Two motor controllers in a survey boat need a cool place, and the opening above them needs a watertight cover. One part should do both.

The opening is 138 mm fore and aft by 276 mm athwart, in a raised ABS seat of 172 × 310 mm with rounded edges. All positions are from its centre. Twelve M3 threads lie under the seat: five in a row at 77 mm ahead and five at 77 mm behind, spaced 72.5 mm athwart, and one at each end, 145 mm out. A foam gasket lies between, held to 2 mm by spacers at the screws. Each screw seals its own hole with an O-ring under its head.

The controllers sit 84 mm to port and starboard, against the underside. Each is 72 × 40 mm, weighs 90 g, has lug holes for M4 at 44 mm before and behind its middle, and gives off about 5 W at cruise. Rain and spray fall on the top. 200 a year.

A plastic cover would seal but trap the heat, so this is a flat aluminium plate, laser-cut from 2 mm sheet.

At 168 × 304 mm it covers the seat's flat and stops short of the rounded edges. Its top offers 0.051 m² to the air: 10 W at 10 W/m²K is a rise of 20 K, without fins. Full sun of 1000 W/m² adds more than the controllers do: bare sheet takes up about 30% of it, 15 W, and the rise becomes 50 K. On a 30 °C day a bare plate would reach 80 °C, which burns a hand. Its top is therefore painted white: that takes up about 25%, 13 W, but also radiates some 6 W/m²K, and the rise falls to 28 K, still without fins. The plate then reaches 58 °C, which a hand stands for a brief touch.

Twelve 3.4 mm holes match the threads; they are the only holes. The controllers hang on studs welded to the underside, since every hole through the plate would be one more place to seal.

The upper edge has a 0.4 mm chamfer, so that no sharp edge meets a hand.

CAD program (build123d, mm):

```python
"""Stern plate. Its top is painted white, against the sun."""

from build123d import *

PLATE_L, PLATE_W, PLATE_T, PLATE_EDGE, PLATE_CHAMFER = 168, 304, 2, 7, 0.4
PLATE_SCREWS = [(x * (PLATE_L / 2 - PLATE_EDGE), y * (PLATE_W / 4 - PLATE_EDGE / 2)) for x in (-1, 0, 1) for y in range(-2, 3) if x or abs(y) == 2]


def plate_frame(hole, opening=True):
    with BuildSketch() as frame:
        RectangleRounded(PLATE_L, PLATE_W, 6)
        if opening:
            RectangleRounded(PLATE_L - 4 * PLATE_EDGE, PLATE_W - 4 * PLATE_EDGE, 10, mode=Mode.SUBTRACT)
        with Locations(*PLATE_SCREWS):
            Circle(hole / 2, mode=Mode.SUBTRACT)
    return frame.sketch


with BuildPart() as plate:
    extrude(plate_frame(3.4, opening=False), PLATE_T)
    chamfer(plate.faces().sort_by(Axis.Z)[-1].outer_wire().edges(), PLATE_CHAMFER)

result = plate.part
```
